Sprung castors steady the drive end of a pallet truck, and each needs a sliding post to guide it. The post runs in an upright sleeve 146 mm long. Two dry bushes of 22 mm bore and 20 mm length are centred 11 and 135 mm above the sleeve's foot. Below hangs a bought castor with an M12 stud 20 mm long and a 29 mm shoulder, which must rest 16 mm under the foot and stop against it after that travel. The spring pushes down with up to 1.1 kN, and the wheel may scrub sideways with half of that at the floor, 180 mm below the sleeve. The post mustn't drop out when the truck is lifted. 400 a year.

The post slides in dry bushes and takes a side load, so it wants a hard, smooth, straight surface. Ground shafting has that already. It is sawn to length, tapped at both ends and ground to 21.95 mm.

The length is 162 mm: the sleeve's 146 mm plus the 16 mm of travel. At rest its top is level with the sleeve's top. A wide washer on an M10 screw then bears on the sleeve and holds post and castor up, so no shoulder or groove is needed. The M10 thread is 22 mm deep. At the foot, 24 mm of M12 thread takes the castor's 20 mm stud with room to spare.

Scrubbing gives 0.55 kN x 180 mm = 99 N m at the sleeve's foot. Across the threaded hole that makes about 105 MPa, which is light for this steel. Chamfers of 1 mm lead the post into the bushes.

CAD program (build123d, mm):

```python
"""Castor plunger, upright as fitted and at rest; z = 0 is the floor, 180 mm below the sleeve's foot."""

import math
from build123d import *

PITCH = {3: 0.5, 4: 0.7, 5: 0.8, 6: 1, 8: 1.25, 10: 1.5, 12: 1.75}
PLAY = 0.05
CASTOR_TRAVEL = 16
PLUNGER_D = 22
SLEEVE_FOOT = 180
SLEEVE_TOP = 326
STEM_TOP = SLEEVE_FOOT - CASTOR_TRAVEL


def sin(degrees):
    return math.sin(math.radians(degrees))


def tan(degrees):
    return math.tan(math.radians(degrees))


def track(points, closed=False):
    """Lines through points (u, v); a third number rounds that corner."""
    spots, corners = [Vector(p[0], p[1]) for p in points], []
    for k, p in enumerate(points):
        here = spots[k]
        if len(p) < 3:
            corners.append((here, None, here))
            continue
        back, on = (spots[k - 1] - here).normalized(), (spots[(k + 1) % len(spots)] - here).normalized()
        half = back.get_angle(on) / 2
        reach = p[2] / tan(half)
        corners.append((here + back * reach, here + (back + on).normalized() * (p[2] / sin(half) - p[2]), here + on * reach))
    edges = []
    for k, (start, middle, end) in enumerate(corners):
        if middle is not None:
            edges.append(Edge.make_three_point_arc(start, middle, end))
        following = corners[(k + 1) % len(corners)][0]
        if (closed or k < len(corners) - 1) and (following - end).length > 1e-6:
            edges.append(Edge.make_line(end, following))
    return Wire(edges)


def outline(points):
    return Face(track(points, closed=True))


CUT = Mode.SUBTRACT


def bosses(plane, spots, d, start, end, mode=Mode.ADD):
    discs = [plane.offset(min(start, end)) * Face(Wire.make_circle(d / 2, Plane((u, v, 0)))) for u, v in spots]
    extrude(discs, abs(end - start), dir=plane.z_dir, mode=mode)


def holes(plane, spots, d, start, end):
    bosses(plane, spots, d, start, end, CUT)


def tapped(plane, spots, d, start, end):
    """Blind threads from start to end; the drill goes three pitches further."""
    holes(plane, spots, d, start, end)
    holes(plane, spots, d - PITCH[d], start, end + math.copysign(3 * PITCH[d], end - start))


def turned(profile, mode=Mode.ADD, plane=Plane.XY):
    """A half section (r, z), revolved about the plane's normal."""
    revolve(plane.location * (Plane.XZ * outline(profile)), Axis(plane.origin, plane.z_dir), mode=mode)


def ring(bore, d, z0, z1, chamfer=0.0):
    """The half section of a ring or, without a bore, of a rod."""
    c, r = chamfer, d / 2
    return [(bore / 2, z0), *([(r - c, z0), (r, z0 + c), (r, z1 - c), (r - c, z1)] if c else [(r, z0), (r, z1)]), (bore / 2, z1)]


ORIGIN = [(0, 0)]

with BuildPart() as plunger:
    turned(ring(0, PLUNGER_D - PLAY, STEM_TOP, SLEEVE_TOP, 1))
    tapped(Plane.XY, ORIGIN, 12, STEM_TOP, STEM_TOP + 24)
    tapped(Plane.XY, ORIGIN, 10, SLEEVE_TOP, SLEEVE_TOP - 22)

result = plunger.part
```
